A short shaft brings a belt drive into a robot's wrist, where a mitre gear passes it on at a right angle. Distances run outward from the point where the two gears' axes cross.
- Mitre gear: bore 8, 2 mm key, from 8 to 20 mm. Shims behind it fill 20 to 22 mm and set the mesh.
- Lip seal for a 12 mm shaft: 23 to 26 mm, with grease on the gear's side.
- Two sealed ball bearings 12 x 24 x 6: at 27 to 33 and 37 to 43 mm.
- Belt pulley: bore 10, 3 mm key, from 46.5 to 60.5 mm.
- Gear and pulley must be held endways, yet come off for service.
- About 1 N m, both ways, at up to 6,600 rpm.
- 300 a year.

At 1 N m strength hardly matters: 16 x 1 / (π x 0.008³) = 10 MPa in the 8 mm end. Speed and fit decide the shape.

The shaft is turned from C45 in collets, from both ends. A 15 mm collar fills the 4 mm between the bearings, and each is pressed against it from its own side at 12.01 mm. The 12 mm diameter runs on under the seal. There the lip rubs at π x 0.012 x 110 = 4 m/s, so that track is induction-hardened and ground.

The gear's end is 7.99 mm, so the gear slides on with its shims against the 12 mm shoulder. The pulley bears on a step at 46.5 mm. Both ends stop 0.5 mm inside their wheel, so an M3 screw and washer draw each one tight. Between bearing and pulley the shaft drops to 11.9 mm, so the outer bearing slips over until it reaches its seat.

The part in FreeCAD (millimetres):

```python
"""Cross shaft. z runs outward along it; the two gears' axes cross at z = 40, so the shaft's levels are 40 more than the brief's distances. Only MITRE_FRONT, MITRE_BACK, MITRE_KEY and SHAFT_NOSE are measured from the crossing."""

import math
import FreeCAD as App
import Part
from FreeCAD import Vector

LEAD_IN = 0.5
BEARING_PRESS = 0.01
PITCH = {3: 0.5, 4: 0.7, 5: 0.8, 6: 1, 8: 1.25, 10: 1.5, 12: 1.75, 14: 2, 16: 2}
WAYS = {"+Z": Vector(0, 0, 1), "-Z": Vector(0, 0, -1)}


def tapped(way, face, m, length):
    start, inward = Vector(0, 0, face), WAYS[way] * -1
    thread = Part.makeCylinder(m / 2, length, start, inward)
    core = Part.makeCylinder((m - PITCH[m]) / 2, length + math.ceil(3 * PITCH[m]), start, inward)
    return thread.fuse(core)


KEYS = {2: (1.2, 1), 3: (1.8, 1.4), 5: (3, 2.3), 6: (3.5, 2.8)}  # DIN 6885, by the key's width: depth in the shaft and in the hub


def keyseat(d, width, a, b):
    """A round-ended keyseat from level a to level b, open towards +Y."""
    r, depth = width / 2, KEYS[width][0]
    floor = d / 2 - depth
    low_left, low_right = Vector(-r, floor, a + r), Vector(r, floor, a + r)
    high_left, high_right = Vector(-r, floor, b - r), Vector(r, floor, b - r)
    slot = Part.Wire([
        Part.Arc(low_left, Vector(0, floor, a), low_right).toShape(),
        Part.makeLine(low_right, high_right),
        Part.Arc(high_right, Vector(0, floor, b), high_left).toShape(),
        Part.makeLine(high_left, low_left),
    ])
    return Part.Face(slot).extrude(Vector(0, depth + 1, 0))


J6_MODULE = 1
J6_GEAR_TEETH = 52
J6_PINION_TEETH = 28
SMALL_BEARING = (12, 24, 6)
J6_SHAFT_AT = (J6_MODULE * (J6_GEAR_TEETH + J6_PINION_TEETH) / 2, 0)


def make_turned(profile, *features):
    """A profile of (diameter, level) revolved about Z, less the features."""
    points = [Vector(d / 2, 0, z) for d, z in profile]
    section = Part.Face(Part.makePolygon(points + points[:1]))
    part = section.revolve(Vector(0, 0, 0), Vector(0, 0, 1), 360)
    for f in features:
        part = part.cut(f)
    return part


J6_PULLEY_BORE = 10
J6_PULLEY_KEY = 3
MITRE_BORE = 8
MITRE_FRONT = 8
MITRE_BACK = 20
MITRE_SEAT_D = 7.99
SHIMS = (8, 14, 2)
MITRE_KEY = (2, 10.5, 18.5)
SHAFT_NOSE = MITRE_FRONT + 0.5
STUB_END = 83
CROSS_BEARINGS_Y = (67, 77)
CROSS_COLLAR = 86.5
CROSS_END = 100
MITRE_SEAT = J6_SHAFT_AT[0] + MITRE_BACK + SHIMS[2]
CROSS_SHOULDER = (CROSS_BEARINGS_Y[0] + SMALL_BEARING[2], CROSS_BEARINGS_Y[1])
CROSS_NOSE = J6_SHAFT_AT[0] + SHAFT_NOSE
CROSS_SHAFT = [(0, CROSS_NOSE), (MITRE_BORE - 1, CROSS_NOSE), (MITRE_SEAT_D, CROSS_NOSE + LEAD_IN), (MITRE_SEAT_D, MITRE_SEAT), (SMALL_BEARING[0] - 1, MITRE_SEAT),
               (SMALL_BEARING[0] + BEARING_PRESS, MITRE_SEAT + LEAD_IN), (SMALL_BEARING[0] + BEARING_PRESS, CROSS_SHOULDER[0]), (15, CROSS_SHOULDER[0]), (15, CROSS_SHOULDER[1]),
               (SMALL_BEARING[0] + BEARING_PRESS, CROSS_SHOULDER[1]), (SMALL_BEARING[0] + BEARING_PRESS, STUB_END), (SMALL_BEARING[0] - 0.1, STUB_END + 1), (SMALL_BEARING[0] - 0.1, CROSS_COLLAR),
               (J6_PULLEY_BORE, CROSS_COLLAR), (J6_PULLEY_BORE, CROSS_END - LEAD_IN), (J6_PULLEY_BORE - 1, CROSS_END), (0, CROSS_END)]
CROSS_SHAFT_CUTS = (tapped("+Z", CROSS_END, 3, 9), keyseat(J6_PULLEY_BORE, J6_PULLEY_KEY, CROSS_COLLAR + 2, CROSS_END - 1.5),
                    tapped("-Z", CROSS_NOSE, 3, 8), keyseat(MITRE_BORE, MITRE_KEY[0], *[J6_SHAFT_AT[0] + end for end in MITRE_KEY[1:]]))

result = make_turned(CROSS_SHAFT, *CROSS_SHAFT_CUTS)
Part.show(result)
```
